A pinion is keyed on the shaft of an upright servomotor, teeth downward. This piece keeps it from sliding off.
- The pinion's end face has a 28 mm bore; its tooth roots lie on 52.5 mm. The keyway runs out through this face, 8 mm wide and up to 17.3 mm from the axis.
- The shaft ends 4 mm inside that face and has a central M8 thread. The screw's head is 13 mm across and 8 mm high.
- A reducer's flat end lies 14 mm below the pinion. Its gears turn under the screw, 1.5 mm deeper.
- Straight teeth give no thrust. Allow 500 N for weight and shocks.
- It runs in oil at up to 4400 rpm.
- 500 a year.

The 14 mm under the pinion decides the thickness. The screw's head takes 8, and I want 2 mm of air to the reducer, so 4 mm is left for the disc.

Its diameter is 40 mm. That bears 6 mm wide round the 28 mm bore, and 2.7 mm at the keyway, and stays well inside the tooth roots, clear of the mating gear. The hole is 9 mm for the M8. A plain round disc is in balance at 4400 rpm.

I cut it by laser from 4 mm S235. The disc spans an open bore, and I estimate that it begins to dish at a screw force of little more than 6 kN. That is twelve times the 500 N asked for, but less than a fully tightened M8 gives, so the screw is tightened lightly and secured with locking compound.

The part in OpenSCAD (millimetres):

```openscad
// A1 washer.

$fn = 96;

eps = 0.01;

end_screw = 8;
clearance = 9;     // for the M8 end screw
washer = [40, 4];  // outside, thickness

module pinion_washer() {
    difference() {
        cylinder(d = washer[0], h = washer[1]);
        translate([0, 0, -eps])
            cylinder(d = clearance, h = washer[1] + 2 * eps);
    }
}

pinion_washer();
```
